Two angular contact bearings, 60 × 95 × 18 mm, sit back to back in a spindle as a matched pair. This part keeps their outer rings apart.

With the first ring's face as datum, the second ring's face is at 20 mm. That distance must equal the length of the spacer between the inner rings to within microns, or the preload changes. The housing bore is 94.997 to 95.012 mm. The outer rings' faces reach from 81.6 to 92.8 mm in diameter. A 69 mm spacer turns inside.

The part stands still in grease. When a tool is released it can carry 16 kN along the axis. Each spindle has two pairs: 1,200 pieces a year.

Length and parallel faces are all that count here, so it is a plain ring: 94.96 mm outside, 86 mm bore, 20 mm long. The outside slides into the housing with about 0.04 mm of play and does not have to centre anything.

After the 0.5 mm chamfers, the faces touch the bearing rings between 87 and 92.8 mm. That is 819 mm², and 16 kN makes 20 MPa. The bore leaves 8.5 mm to the spacer turning inside.

I turn it from 100Cr6 tube and harden it, so that the faces do not bed in and lose preload. Then it is ground together with its inner partner, in one setting, which makes the two lengths equal without measuring each to a micron.

The part in CadQuery (millimetres):

```python
"""Outer spacer."""

import cadquery as cq

EDGE = 0.5
SLIP = 0.04  # play of spigots and sliding fits
SEAT_D = 95
SPACER_L = 20
OUTER_SPACER_BORE = 86

spacer = (
    cq.Workplane("XY")
    .circle((SEAT_D - SLIP) / 2)
    .circle(OUTER_SPACER_BORE / 2)
    .extrude(SPACER_L)
    .edges("%CIRCLE")
    .chamfer(EDGE)
)

result = spacer
```
